- Joint between the screw and the jaw of a hand clamp: it passes the push on and lets the jaw swing 28.5° each way.
- Datum: the point where the spindle's axis crosses the vertical swing axis.
- Spindle tip: 6.9 mm, turns in the block. Hardened washers, 13 mm outside, lie against both ends, 18.4 mm apart; 0.4 mm of play is wanted.
- Above: a casting, underside 13.1 mm up at its lowest, with a 10 mm hole through 4 mm.
- Below: a 3 mm plate, its near face 13 mm down, with a 10 mm hole. Nothing may project beyond 16 mm either way.
- Sides: a pocket 26 mm wide.
- Load: 1,600 N along the spindle, shared by the two holes.
- Greased, indoors, 30,000 a year.

Square bar gives flat seats for the washers without milling, so the block is sawn from 18 mm bar in free-cutting steel 11SMnPb30, then turned, cross-drilled and zinc plated. Turned 28.5°, an 18 mm square is 24.4 mm wide and clears the 26 mm pocket; a 22 mm bar would need 29.8.

The body is 25.7 mm high, which leaves 0.15 mm of float at the plate. The trunnions are 9.94 mm for the 10 mm holes and end 16 mm from the centre, with 0.3 mm chamfers to enter easily. Each carries 800 N about 1.7 mm from its root, which is only 14 MPa in bending.

The tip's hole is reamed to 7 mm and leaves 5.5 mm of steel on each side.

The model, in OpenSCAD:

```openscad
// Pivot block.

$fn = 96;

PIVOT_GAP = 26;
TRUNNION_D = 9.94;
TRUNNION_CHAMFER = 0.3;
END_FLOAT = 0.15;
BODY_HEIGHT = PIVOT_GAP - 2 * END_FLOAT;
BAR = 18;  // square bar of the pivot block
PLATE_T = 3;
TIP_HOLE = 7;

eps = 0.01;

module trunnions() {
    length = PIVOT_GAP + 2 * PLATE_T;
    hull() {
        cylinder(d = TRUNNION_D, h = length - 2 * TRUNNION_CHAMFER, center = true);
        cylinder(d = TRUNNION_D - 2 * TRUNNION_CHAMFER, h = length, center = true);
    }
}

module block() {
    difference() {
        union() {
            cube([BAR, BAR, BODY_HEIGHT], center = true);
            trunnions();
        }
        rotate([0, 90, 0])
            cylinder(d = TIP_HOLE, h = BAR + 2 * eps, center = true);
    }
}

block();
```
